- A short rib inside a wing, in a bay that has no foam core because a boom mount and a servo fill it.
- Job: support the 0.4 mm upper skin midway between two ribs that stand 110 mm apart.
- Datum: y forward, z up from the wing's underside.
- It stands on a plywood plate whose top is at z 6.4, on a strip about 10 mm wide between two openings.
- It reaches from the rear spar at y -63 to the main spar at y 13.
- The skin's inner face curves from z 9.1 at the rear spar to z 18.6 at the main spar.
- A servo lead crosses the bay near y -2, z 12.5. Its plug, 8 x 4 mm, must pass too.
- Load: about 2 N of air suction at 3 g, and whatever keeps the skin from buckling.
- Six a year.

The load is tiny. What counts is that the rib follows the skin's curve closely and gives the glue some width. 3 mm plywood does both, and the laser cuts the curve exactly.

The rib is 76 mm long and fills the space between the two spars. It stands on the plate rather than the lower skin, so it is only 2.7 mm high at the rear and 12.2 mm at the front. The plate's strip is wide enough to leave room for a bead of glue beside its foot.

The lead passes a slot 24 mm long and 5.5 mm high, centred at y -6. The plug goes through on its flat side with 1.5 mm to spare in height. About 3 mm of wood remains above and below the slot's middle, which is plenty for 2 N. The wood is left bare, since the wing is closed round it.

The model, in CadQuery:

```python
"""Bay rib. Stands on the plywood plate. Drawn flat: the model's x is the brief's y (forward), its y is the brief's z (up), and its z is the rib's thickness."""

from math import sqrt
import cadquery as cq

PLY, THICK_PLY, VENEER = 3, 6, 0.4
crest_back, thick, back_r = 13, 19, 310
REAR_SPAR = (-67, -63)
SPAR = (13, 18)


def foil_top(y, under=0):
    """Height of the upper skin at y, or of a line so far under it."""
    return thick - back_r + sqrt((back_r - under) ** 2 - (crest_back - y) ** 2)


y0 = REAR_SPAR[1]
y1 = SPAR[0]
lightening = [(-6, 24, 5.5)]
floor = VENEER + THICK_PLY
middle = (y0 + y1) / 2

result = (
    cq.Workplane("XY")
    .moveTo(y0, foil_top(y0, VENEER))
    .lineTo(y0, floor)
    .lineTo(y1, floor)
    .lineTo(y1, foil_top(y1, VENEER))
    .threePointArc((middle, foil_top(middle, VENEER)), (y0, foil_top(y0, VENEER)))
    .close()
    .extrude(PLY)
)

for y, length, high in lightening:
    slot = (
        cq.Workplane("XY")
        .center(y, (foil_top(y) + floor - VENEER) / 2)
        .slot2D(length, high)
        .extrude(PLY)
    )
    result = result.cut(slot)
```
